We need the wheel-side half of a small gear drive's housing. Datum: the joint face is z = 0, the output shaft is the origin, and the motor lies toward -x. All in mm.

- Shaft: 5.4, 200 rpm; the wheel puts 3.5 N on it at z = 26.
- Gears: they reach z = 7.8 and y = ±9.33.
- Gear pin: 2 across, at x = -11.25, ending at z = 9.5.
- Motor: 20 across, 15 over its flats, front face at x = -25.75, with a 6 boss. A flexible strap with windows 6.6 wide from x = -29 to -33 holds it.
- Other half: four pegs, 1.5 x 2.5, at (8, ±8) and (-7, ±9.3); pilots for 1.7 screws (heads 3.2 x 1.4) at (-23, ±6); the shaft's other bearing, a bore from z = -1.1 to -9.4 that narrows to 5.55 at its outer end.
- Standard outside: 22.5 high, outer face at z = 9.4, M3 screws with 5.6 heads at (-20, ±8.75), a 4 x 2 locating peg at x = -11.25, a lug at the joint face, 5.4 wide and 1.3 thick, out to x = 16.5, with a 2.8 hole at x = 13.8.

Greased, indoors, 10,000 a year.

At 10,000 a year a moulded ABS half puts the bearing, pin socket, motor cradle and strap hook in one piece. Walls are 1.3 mm (1.15 mm at the cradle's round sides, 0.8 mm outside the M3 holes) and the floor 1.4 mm, with 1 degree of draft from the joint face.

The shaft runs in a plain 5.55 mm hole in the floor. With the wheel overhung, and the shaft's other end bearing where its bore is narrowest, at z = -9.4, the load there is about 3.5 x 35.4 / 18.1 = 6.8 N. Over 5.4 x 1.4 mm that is 0.9 MPa, low enough at 200 rpm with grease.

The gear pin ends 0.1 mm beyond the outer face, so its socket runs on into the locating peg. It surrounds 1.5 mm of the pin.

The M3 heads overlap the housing screws: the centres are 4.1 mm apart, and the two head radii add up to 4.4 mm. The housing screws therefore sit in counterbores 1.5 mm deep. Half a cradle with 0.05 mm of play all round holds the motor, and a ramped hook catches the strap.

The model, in build123d:

```python
"""Gearbox cover. The half toward the wheel, with the locating peg."""

from math import radians, tan
from build123d import *

LEFT, RIGHT = -1, 1
DRAFT, PIN_DRAFT = 1, 0.6
CASE_REAR, CASE_FRONT, CASE_W, CASE_HALF, CASE_R, CASE_EDGE_R = 11.3, -25.6, 22.5, 9.4, 4, 0.5
CASE_WALL, CASE_FLOOR, CASE_FILLET = 1.3, 1.4, 0.4
CRADLE_END, CRADLE_R, CRADLE_FLAT, CRADLE_PLAY = -37.5, 11.2, 8.85, 0.05
LUG_END, LUG_W, LUG_T, LUG_HOLE_X, LUG_HOLE_D = 16.5, 5.4, 1.3, 13.8, 2.8
HOOK_X, HOOK_L, HOOK_LAND, HOOK_W, HOOK_H = -29, 3.5, 1.5, 6, 1.8
MOUNT_X, MOUNT_PITCH, MOUNT_D, MOUNT_BOSS = -20, 17.5, 3.1, 5.2
SCREW_X = -23
SCREW_PITCH = 12
SCREW_CLEAR = 1.8
SCREW_BOSS = 4.6
SCREW_SINK_D = 3.4
SCREW_SINK = 1.5
DOWELS = [(8, 8), (-7, 9.3)]
DOWEL_D, DOWEL_H, DOWEL_PLAY, DOWEL_BOSS = 1.5, 2.5, 0.15, 3.5
PEG_D, PEG_H = 4, 2
PIN_X = -11.25
PIN_D = 2
PIN_SOCKET = 0.5
SLIP = 0.1
RUN = 0.15
SHAFT_D = 5.4
MOTOR_D = 20
MOTOR_FLATS = 15
BOSS_D = 6
UP = (Align.CENTER, Align.CENTER, Align.MIN)
DOWN = (Align.CENTER, Align.CENTER, Align.MAX)


def both_sides(points):
    return [(x, side * y) for x, y in points for side in (LEFT, RIGHT)]


def outline(corners, plane=Plane.XY):
    """A closed outline through (x, y) or (x, y, radius)."""
    with BuildSketch() as shape:
        with BuildLine():
            Polyline(*[corner[:2] for corner in corners], close=True)
        make_face()
        for x, y, *radius in corners:
            if radius:
                fillet(shape.vertices().sort_by_distance((x, y, 0))[0], radius[0])
    return plane * shape.sketch


def motor_section(diameter, flats, plane=Plane.XY):
    with BuildSketch() as section:
        Circle(diameter / 2)
        Rectangle(diameter + 1, flats, mode=Mode.INTERSECT)
    return plane * section.sketch


def case_outline(inset):
    rear, front, half = CASE_REAR - inset, CASE_FRONT + inset, CASE_W / 2 - inset
    return outline([(front, -half), (rear, -half, CASE_R - inset), (rear, half, CASE_R - inset), (front, half)])


def cradle_prism(diameter, flats, start, end):
    """The upper half of a motor's section between two drafted ends."""
    with BuildPart() as prism:
        extrude(motor_section(diameter, flats, Plane.YZ.offset(end)), amount=start - end)
        extrude(outline([(end, -CASE_W), (start, -CASE_W), (start, CASE_W), (end, CASE_W)]), amount=CASE_HALF, taper=DRAFT, mode=Mode.INTERSECT)
    return prism.part


def cored_hole(diameter, depth=CASE_HALF):
    """From the joint face, narrowing to its size at the far end."""
    Cone(diameter / 2 + depth * tan(radians(PIN_DRAFT)), diameter / 2, depth, align=UP, mode=Mode.SUBTRACT)


def case_half():
    """What base and cover share: shell, cradle, strap hook, lug and bosses."""
    depth = CASE_HALF - CASE_FLOOR
    with BuildPart() as pocket:
        extrude(case_outline(CASE_WALL), amount=depth, taper=DRAFT)
        fillet(pocket.edges().group_by(Axis.Z)[-1], CASE_FILLET)
        for places, diameter in (([(MOUNT_X, MOUNT_PITCH / 2)], MOUNT_BOSS), ([(SCREW_X, SCREW_PITCH / 2)], SCREW_BOSS), (DOWELS, DOWEL_BOSS)):
            with Locations(*both_sides(places)):
                Cone(diameter / 2, diameter / 2 + depth * tan(radians(DRAFT)), depth, align=UP, mode=Mode.SUBTRACT)
    with BuildPart() as half:
        extrude(case_outline(0), amount=CASE_HALF, taper=DRAFT)
        fillet(half.edges().group_by(Axis.Z)[-1], CASE_EDGE_R)
        add(cradle_prism(2 * CRADLE_R, 2 * CRADLE_FLAT, CASE_FRONT + 0.8, CRADLE_END))
        add(cradle_prism(MOTOR_D + 2 * CRADLE_PLAY, MOTOR_FLATS + 2 * CRADLE_PLAY, CASE_FRONT, CRADLE_END - 1), mode=Mode.SUBTRACT)
        hook = [(HOOK_X, CRADLE_FLAT), (HOOK_X, CRADLE_FLAT + HOOK_H), (HOOK_X - HOOK_LAND, CRADLE_FLAT + HOOK_H), (HOOK_X - HOOK_L, CRADLE_FLAT)]
        extrude(outline(hook, Plane.XZ), amount=HOOK_W / 2, both=True)
        extrude(outline([(CASE_REAR - 1, -LUG_W / 2), (LUG_END, -LUG_W / 2, 1), (LUG_END, LUG_W / 2, 1), (CASE_REAR - 1, LUG_W / 2)]), amount=LUG_T)
        add(pocket.solids().filter_by(lambda room: room.volume > 5), mode=Mode.SUBTRACT)
        with Locations(Location((CASE_FRONT, 0, 0), (0, 90, 0))):
            Cylinder(BOSS_D / 2 + CRADLE_PLAY / 2, 3 * CASE_WALL, mode=Mode.SUBTRACT)
        with Locations(*both_sides([(MOUNT_X, MOUNT_PITCH / 2)])):
            cored_hole(MOUNT_D)
        with Locations((LUG_HOLE_X, 0)):
            Hole(LUG_HOLE_D / 2)
    return half.part


with BuildPart() as cover:
    add(case_half())
    with Locations((PIN_X, 0, CASE_HALF)):
        Cylinder(PEG_D / 2, PEG_H, align=UP)
    fillet(cover.edges().group_by(Axis.Z)[-1], CASE_EDGE_R)
    Hole((SHAFT_D + RUN) / 2)
    with Locations((PIN_X, 0, CASE_HALF - CASE_FLOOR)):
        Cylinder((PIN_D + SLIP) / 2, CASE_FLOOR + PIN_SOCKET, align=UP, mode=Mode.SUBTRACT)
        Cone(PIN_D / 2 + 0.3, PIN_D / 2, 0.3, align=UP, mode=Mode.SUBTRACT)
    with Locations(*both_sides(DOWELS)):
        Cylinder((DOWEL_D + DOWEL_PLAY) / 2, DOWEL_H + 0.5, align=UP, mode=Mode.SUBTRACT)
    with Locations(*both_sides([(SCREW_X, SCREW_PITCH / 2)])):
        cored_hole(SCREW_CLEAR)
        with Locations((0, 0, CASE_HALF)):
            Cylinder(SCREW_SINK_D / 2, SCREW_SINK, align=DOWN, mode=Mode.SUBTRACT)

result = cover.part
```
